A pool robot's filter basket hangs in a well, and no water may slip between them. The basket is 96 x 244 mm with 8 mm corners; at its top, which is the datum, a rim 2.5 mm high stands out 1.2 mm. The well's mouth is 2.5 mm larger than the basket all round, with a 0.5 mm chamfer, and its flat top lies 0.5 mm above the datum. The pump draws up to 6 kPa from below. Owners lift the basket out after most runs and rinse it, so the seal must stay on the basket and come off only for replacement. Chlorinated water, 6 to 34 °C; 30,000 a year.

The seal has to grip the basket, slide past the well's mouth and close on the well's top. EPDM stands chlorinated water and stays soft, and pressing suits a thin endless ring.

A groove wraps the rim with 1 mm of rubber above and below and 1.1 mm outside. The ring is moulded 3% smaller in plan than its seat, and the model shows it so: its groove's floor is 653 mm round and the rim's edge 674 mm, so the rim stretches it by 21 mm, or 3%, and it holds itself on. A floor only 0.1 mm inside the rim's edge would be too little: it would stretch by only 0.6 mm in 673 mm, or 0.1%, while moulded rubber can scatter by about 1%, so a ring might hang loose and slip off in the rinse. With 3%, a ring that comes out 1% too large is still stretched by 2%. Once on the rim it stands out 2.3 mm from the basket, which leaves 0.2 mm to the well's mouth for lifting out.

At the top a lip 0.9 mm thick reaches 4.5 mm out from the basket, so it covers the well's edge by 2 mm. Its underside is 0.4 mm lower than the well's top, so it is bent up slightly when seated and touches all round. Suction then pulls it down harder. The groove strips off the mould's core, so no slides are needed.

The model, in CadQuery:

```python
"""Basket seal. The basket's top, the datum, lies at z = 222, and the basket's middle at x = 114, y = 0."""

import cadquery as cq

WALL = 2.5
BASKET = (66, 162, 122)
BASKET_X = (BASKET[0] + BASKET[1]) / 2
WELL_TOP = 222.5
BASKET_HIGH = 222
BASKET_RIM = 1.2
SEAL_T = 1
SEAL_LIP = 4.5
SEAL_GRIP = 0.97  # moulded 3% smaller in plan, so that it holds itself on the rim


def prism(z0, z1, outset):
    """The seal's plan, moved outward by outset, from z0 to z1."""
    return (
        cq.Workplane("XY", origin=(BASKET_X, 0, z0))
        .rect(SEAL_GRIP * (BASKET[1] - BASKET[0]) + 2 * outset, SEAL_GRIP * 2 * BASKET[2] + 2 * outset)
        .extrude(z1 - z0)
        .edges("|Z")
        .fillet(SEAL_GRIP * 8 + outset)
    )


def make_basket_seal():
    low, top = BASKET_HIGH - WALL, BASKET_HIGH + SEAL_T
    # as moulded, before it is stretched over the basket's rim; its lip lies on the filter well, and the suction draws it tight
    return (
        prism(low - SEAL_T, top, BASKET_RIM + SEAL_T)
        .union(prism(WELL_TOP - 0.4, top, SEAL_LIP))
        .cut(prism(low - SEAL_T, top, 0.1))
        .cut(prism(low, BASKET_HIGH, BASKET_RIM - 0.1))
    )


result = make_basket_seal()
```
